At 3,200 a year, four to a gripper, these parts join the toggle pin on its piston to the cranks of its two arms. Each takes up to 1,690 N in compression while it swings through 61°. Measured from the axis of the 8 mm toggle pin, a parallel 6 mm crank pin lies 24.0 mm away. On the toggle pin, two of these parts lie side by side in a gap of 6.7 mm. At the other end the crank pin also passes through 18.8 mm of crank, and the housing leaves 6.5 mm of radius round that pin. Grease is packed in at assembly and seldom renewed.

Two links in 6.7 mm set the thickness: 3.25 mm each leaves 0.2 mm for play. The bearing pressure on the toggle pin is then 1,690 / (8 × 3.25) = 65 N/mm², slow and greased, which hardened 42CrMo4 carries.

The crank pin could turn in the link or in the crank. The crank offers far more length, so I press the pin into the link's 5.98 mm eye and let it turn in the crank. Only the 8.03 mm eye runs on its pin.

The outline is two round ends, 6.5 and 5 mm in radius, joined by tangents, which leaves at least 2 mm of metal round each hole. The small end clears the housing by 1.5 mm. A flat shape like this is cut by laser, drilled undersize in a jig, hardened and ground on both faces. Drilling and hardening can't hold a press of 0.02 mm or a play of 0.03 mm, so both eyes are bored to size last, with carbide and in one clamping, which also keeps their distance alike from link to link.

CAD program (FreeCAD, mm):

```python
"""Link. It turns on the toggle pin, at the origin. The crank pin, along x, is pressed into a pair of links and turns in the crank's long bore."""

import math
import FreeCAD as App
import Part
from FreeCAD import Vector

SHAFT_Z = 24
OVER_CENTRE = 0.6
LINK_L = math.hypot(SHAFT_Z, OVER_CENTRE)
TOGGLE_PIN = 8
CRANK_PIN = 6
RUN, TIGHT = 0.03, 0.02  # running play and press, on diameter
LINK_T = 3.25
LINK_EYE_BIG = 6.5
LINK_EYE_SMALL = 5


def lever_outline(centre_a, radius_a, centre_b, radius_b):
    """Two round ends joined by their tangents."""
    a, b = Vector(*centre_a), Vector(*centre_b)
    along = (b - a).normalize()
    lean = math.degrees(math.acos((radius_a - radius_b) / (b - a).Length))
    left = App.Rotation(Vector(0, 0, 1), lean).multVec(along)
    right = App.Rotation(Vector(0, 0, 1), -lean).multVec(along)
    a_left, a_right = a + left * radius_a, a + right * radius_a
    b_left, b_right = b + left * radius_b, b + right * radius_b
    return Part.Face(Part.Wire([
        Part.Arc(a_left, a - along * radius_a, a_right).toShape(),
        Part.LineSegment(a_right, b_right).toShape(),
        Part.Arc(b_right, b + along * radius_b, b_left).toShape(),
        Part.LineSegment(b_left, a_left).toShape(),
    ]))


outline = lever_outline((0, 0, 0), LINK_EYE_BIG, (LINK_L, 0, 0), LINK_EYE_SMALL)
link = outline.extrude(Vector(0, 0, LINK_T))
link = link.cut(Part.makeCylinder((TOGGLE_PIN + RUN) / 2, LINK_T))
link = link.cut(Part.makeCylinder((CRANK_PIN - TIGHT) / 2, LINK_T, Vector(LINK_L, 0, 0)))

result = link
Part.show(result)
```
